We need the rear equipment housing of a spraying drone, 2,000 a year. It encloses a power board and joins two rotor arms to two side plates.

Datum: centre line, arm level, y rearward from the tank's axis.

- Arm axes pass (±165, 203), swept 24° and rising 2°. Each arm's fork bolts on square to its axis, 22 mm inboard of that point, with four M5 bolts in an 18 × 38 mm pattern, centred 5 mm toward the tank and tilted 1.7° up that way.
- Side plates bolt to the face at y = 165, which leans 2°: M5 at x = ±103 and ±126, z = −22 and 20.
- All these bolts pass through 10 mm metal spacers to metal blocks inside. The forks' spacers are cast on the forks; the plates' are separate.
- Board: 124 × 56 mm, fitted from below at y = 222, z = 10.
- Two battery sockets on top at x = ±21, y = 181.
- A cover closes the underside and a canopy the top.
- 20 mm cable grommets: on both arm axes, and at x = ±118, z = 0.

It lives in rain and pesticide drift.

The spacers carry the bolt loads, so this can be a plastic box: PA6-GF30, injection moulded, 66 mm deep and open below for the board.

The arms rise 2°, so the end walls lean 2° to stand square to them. I lean the other walls equally, and that lean is also the mould's draft.

Bolted walls are 4.5 mm thick and the rest 3.5 mm, except that the slanting walls grow to 4 mm where they meet the end walls. Ribs 2.1 mm thick and 14 mm deep stiffen the deck from below without thick sections. Board, cover, canopy and socket screws go into cored bosses along the mould's pull.

The bolt and grommet holes lie across that pull. Slides for three directions of wall would complicate the tool, so the holes are drilled in a jig afterwards: 10 mm for the plates' spacers, 10.1 mm for the forks', 20 mm for the grommets.

CAD program (CadQuery, mm):

```python
"""Rear housing."""

import math
import cadquery as cq

HINGE_X, HINGE_Y = 165, 203  # a point on the arm's axis
SWEEP = 24
DIHEDRAL = 2
REAR_ROLL = 1.7
FORK_BACK = -22
LIMITER_D = 10  # metal passes through the nylon at each bolt of the frame
FORK_BOLTS = [(y, z) for z in (-19, 19) for y in (-4, 14)]
GROMMET_HOLE = 20
HOUSING_BACK, HOUSING_HALF, HOUSING_WALL, HOUSING_SHOULDER = 165, 33, 3.5, 225
REAR_NOSE = (62, 267)
RIB, RIB_DEPTH, BOLTED_WALL = 2.1, 14, 4.5
BELLY_SCREWS = [(-76, 236), (76, 236), (-60, 184), (60, 184)]
CANOPY_SCREWS = [(-104, 196), (104, 196), (-32, 240), (32, 240)]
BOARD_Y = 222
BOARD_Z = 10
BOARD_SCREWS = [(-57, -23), (57, -23), (-57, 23), (57, 23), (0, 0)]
INLET_X = (-21, 21)
INLET_Y = 181
INLET_SCREWS = (-16, 16)
PLATE_X = 92
TRUNK_X = 118
FRAME_BOLTS = [(side * x, z) for side in (1, -1) for z in (-22, 20) for x in (103, 126)]
PILOT = {2.9: 2.3, 4.2: 3.3}


def tan(degrees):
    return math.tan(math.radians(degrees))


def sin(degrees):
    return math.sin(math.radians(degrees))


def cos(degrees):
    return math.cos(math.radians(degrees))


def oblong(width, depth, x=0, y=0):
    return [(x - width / 2, y - depth / 2), (x + width / 2, y - depth / 2), (x + width / 2, y + depth / 2), (x - width / 2, y + depth / 2)]


def both_sides(half):
    """A counter-clockwise outline from its right half."""
    return [*half, *((-x, y) for x, y in reversed(half))]


def inset(points, by):
    """A counter-clockwise outline with each side moved inward."""
    moved = []
    for a, b, c in zip([points[-1], *points], points, [*points[1:], points[0]]):
        m, n = (cq.Vector(p[1] - q[1], q[0] - p[0]).normalized() for p, q in ((a, b), (b, c)))
        shift = (m + n) * (by / (1 + m.dot(n)))
        moved.append((b[0] + shift.x, b[1] + shift.y))
    return moved


def outline(points, z, radius=0):
    """A polygon at height z with rounded corners."""
    wire = cq.Wire.makePolygon([cq.Vector(x, y, z) for x, y in points], close=True)
    return wire.fillet2D(radius, wire.Vertices()) if radius else wire


def lofted(low, z0, high, z1, radius=0):
    return cq.Workplane(obj=cq.Solid.makeLoft([outline(low, z0, radius), outline(high, z1, radius)], True))


def drafted(points, z0, z1, draft=1, radius=0):
    """An extrusion that narrows from z0 to z1."""
    return lofted(points, z0, inset(points, abs(z1 - z0) * tan(draft)), z1, radius)


def holes(places, d, z0, z1, draft=0, on="XY"):
    """Round holes of diameter d at z0, which narrow toward z1."""
    height, way = abs(z1 - z0), cq.Vector(0, 0, math.copysign(1, z1 - z0))
    if draft:
        hole = cq.Solid.makeCone(d / 2, d / 2 - height * tan(draft), height, cq.Vector(0, 0, 0), way)
    else:
        hole = cq.Solid.makeCylinder(d / 2, height, cq.Vector(0, 0, 0), way)
    return cq.Workplane(on).workplane(offset=z0).pushPoints(places).eachpoint(lambda place: hole.moved(place), True)


CENTRE = [(0, 0)]


def turn(axis, degrees):
    return cq.Location(cq.Vector(0, 0, 0), cq.Vector(*axis), degrees)


def arm_frame(side):
    """In its housing: x along the arm, z up."""
    return cq.Location(cq.Vector(side * HINGE_X, HINGE_Y, 0)) * turn((0, 0, 1), 90 - side * (90 - SWEEP)) * turn((0, 1, 0), -DIHEDRAL)


def hinge_frame(side):
    """In its housing: x along the arm, y across it toward the tank. One fork serves both sides, turned over."""
    return arm_frame(side) * turn((1, 0, 0), 90 + side * (90 - REAR_ROLL))


def fork_foot(side):
    """In its housing: z out of the end wall."""
    return hinge_frame(side) * cq.Plane.named("YZ", (FORK_BACK, 0, 0)).location


BACK_WALL = cq.Location(cq.Vector(0, HOUSING_BACK, 0)) * turn((1, 0, 0), 90 - DIHEDRAL)  # z out of the housing's wall, toward the tank


def housing_plan(z, thicker=0):
    """The outline at height z. The walls lean by the dihedral, so the end walls stand square to the arms. thicker: moves the back and end walls inward."""
    def end_wall(y):
        return (HINGE_X + ((FORK_BACK - thicker) / cos(DIHEDRAL) - (y - HINGE_Y) * sin(SWEEP)) / cos(SWEEP), y)
    return inset(both_sides([end_wall(HOUSING_BACK + thicker), end_wall(HOUSING_SHOULDER), REAR_NOSE]), z * tan(DIHEDRAL))


def housing_moulding():
    rim, deck, under = -HOUSING_HALF, HOUSING_HALF, HOUSING_HALF - HOUSING_WALL
    board_screws = [(x, BOARD_Y + y) for x, y in BOARD_SCREWS]
    inlet_screws = [(x + u, INLET_Y) for x in INLET_X for u in INLET_SCREWS]
    ribs = [oblong(340, RIB, 0, 214)]
    ribs += [oblong(RIB, 130, x, 276) for x in (-21, 21)] + [oblong(RIB, 130, x, 225) for x in (-PLATE_X, PLATE_X)]

    low, high = (inset(housing_plan(z, BOLTED_WALL - HOUSING_WALL), HOUSING_WALL) for z in (rim, under))
    room = lofted(low, rim, high, under, 2).edges(">Z").fillet(1.2)
    for rib in ribs:
        room = room.cut(drafted(rib, under, under - RIB_DEPTH, 1))
    room = (
        room
        .cut(holes(BELLY_SCREWS, 15, under, rim + 12, 1))
        .cut(holes(BELLY_SCREWS, 9.6, rim + 12, rim, 1))
        .cut(holes(CANOPY_SCREWS, 9, under, under - 11.5, 1))
        .cut(holes(board_screws, 7.4, under, BOARD_Z, 1))
        .cut(holes(inlet_screws, 6.6, under, under - 8.5, 1))
    )

    housing = (
        lofted(housing_plan(rim), rim, housing_plan(deck), deck, 6)
        .cut(room)
        .cut(holes(BELLY_SCREWS, 9.4, deck, rim + 15, 1))
        .cut(holes(BELLY_SCREWS, PILOT[4.2], rim, rim + 15))
        .cut(holes(CANOPY_SCREWS, PILOT[4.2], deck, deck - 13, 0.5))
        .cut(holes(board_screws, PILOT[2.9], BOARD_Z, BOARD_Z + 9))
        .cut(holes(board_screws, 3.8, deck, BOARD_Z + 11, 1))
        .cut(holes(inlet_screws, PILOT[2.9], deck, deck - 10))
    )
    for x in INLET_X:
        housing = housing.cut(drafted(oblong(23, 12, x, INLET_Y), under, deck, 3, 1))
    return housing


def housing_drillings():
    """Frame, places and diameter of the holes that are drilled in the walls."""
    ends = [fork_foot(side) for side in (1, -1)]
    return [*((end, FORK_BOLTS, LIMITER_D + 0.1) for end in ends), *((end, CENTRE, GROMMET_HOLE) for end in ends),
            (BACK_WALL, FRAME_BOLTS, LIMITER_D),
            (BACK_WALL, [(side * TRUNK_X, 0) for side in (1, -1)], GROMMET_HOLE)]


housing = housing_moulding()
for frame, places, d in housing_drillings():
    housing = housing.cut(holes(places, d, 1, -BOLTED_WALL - 0.2, on=cq.Plane(frame)))

result = housing
```
